- Joins the tops of two mast rails on a forklift and holds them at their distance.
- Datum: the rails' rear faces and the mast's middle. The rails' outer faces are at ±240 mm, and their flanges reach in to ±195 mm.
- The carriage is lowered in from above, between the rails. Its side plates fill ±170 to ±190 mm, up to 30 mm ahead of the datum, and a cross-plate between them ends 115 mm ahead.
- A height encoder hangs below on a foot 78 mm long, centred 55 mm ahead and 135 mm to one side. Two M4 screws, 66 mm apart fore and aft, hold it.
- Load: 1.5 kN sideways at a rail's top. The rails are 150 mm deep, and stand free for 1,430 mm between the next tie and this part.
- The upper face is level with the rails' ends.
- 100 a year.

The carriage must still drop in from above, so nothing may close the slots beside the rails. The plate therefore has a T shape: a strip behind the rails and a tongue between them.

The strip is 480 mm long and 28 mm wide, and is welded to the rails' rear flanges. The tongue is 330 mm wide, which leaves 5 mm to each of the carriage's side plates. It reaches 100 mm forward: enough for the encoder's 78 mm foot, and 15 mm short of the carriage's cross-plate.

I cut it from 20 mm S355 by laser. Pushed by 1.5 kN, both rails lean, and bend the strip where it stands alone between tongue and rail. Each rail takes half the push. If the plate were rigid, each would bring it 750 x 1,430 / 2 = 536,000 Nmm, or 287 MPa on 28 x 20² / 6 = 1,867 mm³. The push also runs 75 + 14 = 89 mm ahead of the strip's middle, which adds 750 x 89 / (20 x 28² / 6) = 26 MPa, and compression adds 1 MPa. That makes 314 MPa at most, against a yield point of 345 MPa: it holds with little to spare, though the strip's own give lowers the true stress. The thickness also takes the encoder's M4 threads as blind holes from below. Outer edges are broken before welding and painting.

The model, in build123d:

```python
"""Inner top. Reaches forward between the rails, and leaves room to slide the carriage in from above.

x points rearward, and the rails' rear faces lie at x = 150; y = 0 is the mast's middle; the rails end at z = 2100, over the floor.
"""

from typing import NamedTuple
from build123d import *

Z = Vector(0, 0, 1)
SIDES = (-1, 1)
OUTER_Y = 340
MAST_TOP = 2100
RAIL_DEPTH = 150
STAGE_STEP = 50
MIDDLE_Y, INNER_Y, CARRIAGE_Y = (OUTER_Y - k * STAGE_STEP for k in (1, 2, 3))
PORT, PORT_THREAD = 16.66, 1.337  # G3/8
INNER_TOP_T = 20
WIRE_UNIT = 50
FORK_WIRE_AT = (95, 135)
CARRIAGE_CHEEK_T = 20


def outline(corners, on=Plane.XY):
    """A closed outline through corners (u, v), or (u, v, radius) where it is rounded."""
    with BuildSketch() as sketch:
        with BuildLine():
            Polyline([corner[:2] for corner in corners], close=True)
        make_face()
        for u, v, radius in (corner for corner in corners if len(corner) == 3):
            fillet(sketch.vertices().sort_by_distance((u, v, 0))[0], radius)
    return on * sketch.sketch


def both_halves(corners):
    """The corners of one half, followed by their mirror images about the u axis."""
    return [*corners, *((u, -v, *radius) for u, v, *radius in reversed(corners))]


def level(z):
    """Sketch plane in (x, y)."""
    return Plane.XY.offset(z)


PITCH = {3: 0.5, 4: 0.7, 5: 0.8, 6: 1, 8: 1.25, 10: 1.5, 12: 1.75, 16: 2, PORT: PORT_THREAD}
TAP_DRILL = {3: 2.5, 4: 3.3, 5: 4.2, 6: 5, 8: 6.8, 10: 8.5, 12: 10.2, 16: 14, PORT: 15.25}
DRILL_POINT = 0.3  # 118 degrees: length of the point over the diameter


class Drilling(NamedTuple):
    """A hole from a point on the surface: full diameter d to depth, a thread to tap_depth (fine: its pitch), a countersink of diameter sink."""
    at: Vector
    along: Vector
    d: float
    depth: float
    tap: float = 0
    tap_depth: float = 0
    sink: float = 0
    reamed: bool = False
    fine: float = 0


def tapped(at, along, thread, depth):
    """A blind thread; the drill goes three pitches further."""
    return Drilling(Vector(at), along, TAP_DRILL[thread], depth + 3 * PITCH[thread], thread, depth)


def hole_form(hole):
    mouth = [(0, -1), (hole.sink, -1), (hole.sink, 0), (hole.d, (hole.sink - hole.d) / 2)] if hole.sink else [(0, -1), (hole.tap or hole.d, -1)]
    thread = [(hole.tap, hole.tap_depth), (hole.d, hole.tap_depth)] if hole.tap else []
    profile = [*mouth, *thread, (hole.d, hole.depth), (0, hole.depth + DRILL_POINT * hole.d)]
    return Plane(hole.at, z_dir=hole.along) * Solid.revolve(Face(Wire.make_polygon([(d / 2, 0, z) for d, z in profile])), 360, Axis.Z)


def drill(holes):
    add([hole_form(hole) for hole in holes], mode=Mode.SUBTRACT)


WIRE_EAR = WIRE_UNIT / 2 + 8
INNER_TOP_Z = MAST_TOP - INNER_TOP_T
INNER_TOP_HOLES = [tapped((FORK_WIRE_AT[0] + k * WIRE_EAR, FORK_WIRE_AT[1], INNER_TOP_Z), Z, 4, 10) for k in SIDES]

tongue = CARRIAGE_Y - CARRIAGE_CHEEK_T - 5
with BuildPart() as part:
    extrude(outline(both_halves([(50, tongue, 10), (RAIL_DEPTH, tongue, 8), (RAIL_DEPTH, INNER_Y), (RAIL_DEPTH + 28, INNER_Y, 8)]),
                    level(INNER_TOP_Z)), INNER_TOP_T, dir=Z)
    drill(INNER_TOP_HOLES)

result = part.part
```
